Each finger of a prosthetic hand joins the palm by one flexible part, which is both pivot and return spring. 200 a year.

- Datum: the joint's axis, midway in a 7 mm gap between finger and palm.
- Finger side: a round keyhole of 5.3 mm, 12 mm deep, centred 6.8 mm from the axis and entered from the side. A slot of 3.4 mm, flared on the pad's side for the bent web, joins it to the gap. Two grooves, 0.4 mm deep, lie 3 mm either side of its middle.
- Palm side: ribs bar any entry from the side. A slot, 4.7 by 12.4 mm, runs in lengthwise and ends 15.5 mm from the axis. It slopes 16° toward the back of the hand from the finger's line.
- A 2.9 mm tapping screw crosses the slot 10.5 mm from the axis.
- Bend: 80°, with at most 25 N in a tendon whose mean lever is 7.4 mm.
- The tendon can squeeze the joint with 105 N; it must not fold aside.

Two demands pull against each other: bend easily, but don't buckle. In polyurethane of 31 MPa, about 94 Shore A, a web of 3.2 by 12 mm and 9.0 mm long has 113 N mm a radian. Bending it 80 degrees takes 158 N mm, or 21 N of tendon, and it sways at π²EI/L² = 124 N, 19 N above the squeeze. The outer fibre is then strained by about 25 per cent.

At 26 MPa, about 93 Shore A, the web would bend with 18 N of tendon, but sway at 104 N, 1 N below the squeeze, and the hinge could fold aside. One point of hardness shifts the modulus by some 15 per cent, so order by modulus, 27 to 36 MPa, and squeeze a first hinge with 105 N, as the web is short for this formula.

The two ends differ because their ways in differ. The finger end is a round key, 0.1 mm larger than its hole, with two beads for the grooves. The palm end is a flat tongue of 4.5 mm that slides in lengthwise with play and is held by the screw through a 2.3 mm pilot hole. The web is moulded with the 16 degree curve, so the finger rests unstrained. Press moulding in a two-part mould suits a section that, but for the beads, is constant; a pin in the mould forms the pilot hole.

The model, in OpenSCAD:

```openscad
// Knuckle hinge. The origin is on the joint's axis, which is y. The finger lies toward +x, the tongue toward -x,
// and both legs fall 8 degrees from x toward the back of the hand, -z.

$fn = 96;
eps = 0.01;

// Polyurethane of 27 to 36 MPa, about 94 Shore A: a softer web folds aside under the tendon, a harder one takes too much pull to bend
span = 13.6;
key = 5.4;
web = 3.2;
width = 12;
gap = 7;
curve = 16;

KEY_ROOT = 0.4;
// two beads on a key snap into grooves of its keyhole: height, crest, and place as a share of the width
BEAD = 0.4;
BEAD_TOP = 0.8;
BEAD_SHARE = 0.25;
TONGUE = 4.5;
TONGUE_END = 15.5;
LOCK_AT = 10.5;
LOCK_PILOT = 2.3;

half = span / 2;
tilt = curve / 2;
bend = gap / 2 / tan(tilt);  // radius of the web's middle line

function turned(x, z, angle) =
    [x * cos(angle) - z * sin(angle), x * sin(angle) + z * cos(angle)];

// One edge of the web, from the tongue to the key, at a height above its middle line
function web_edge(side) = concat(
    [turned(-half, side, tilt)],
    [for (i = [-8:8])
        let (a = i * tilt / 8)
        [(bend + side) * sin(a), (bend + side) * cos(a) - bend / cos(tilt)]],
    [turned(half, side, -tilt)]
);

module web_outline() {
    top = web_edge(web / 2);
    bottom = web_edge(-web / 2);
    polygon(concat(top, [for (i = [len(bottom) - 1:-1:0]) bottom[i]]));
}

// The dumbbell, flat in x and y. The inner key is drawn out into the tongue.
module hinge_outline() {
    start = half - key / 2;
    offset(r = -KEY_ROOT) offset(delta = KEY_ROOT) {
        web_outline();
        rotate(-tilt) translate([half, 0]) circle(d = key);
        rotate(tilt) hull()
            for (x = [start + TONGUE / 2, TONGUE_END - TONGUE / 2])
                translate([-x, 0]) circle(d = TONGUE);
    }
}

// The two beads round a key of that diameter, about y.
module beads(d) {
    foot = BEAD_TOP / 2 + 2 * BEAD;
    crest = BEAD_TOP / 2;
    rotate([90, 0, 0]) rotate_extrude()
        for (way = [1, -1])
            translate([0, way * BEAD_SHARE * width])
                polygon([
                    [0, -foot], [d / 2 - BEAD, -foot], [d / 2 + BEAD, -crest],
                    [d / 2 + BEAD, crest], [d / 2 - BEAD, foot], [0, foot]
                ]);
}

// Where the screw enters the tongue.
module lock_pilot() {
    rotate([0, -tilt, 0])
        translate([-LOCK_AT, 0, -TONGUE / 2 - eps])
            cylinder(d = LOCK_PILOT, h = TONGUE + 2 * eps);
}

difference() {
    union() {
        rotate([90, 0, 0])
            linear_extrude(height = width, center = true) hinge_outline();
        rotate([0, tilt, 0]) translate([half, 0, 0]) beads(key);
    }
    lock_pilot();
}
```
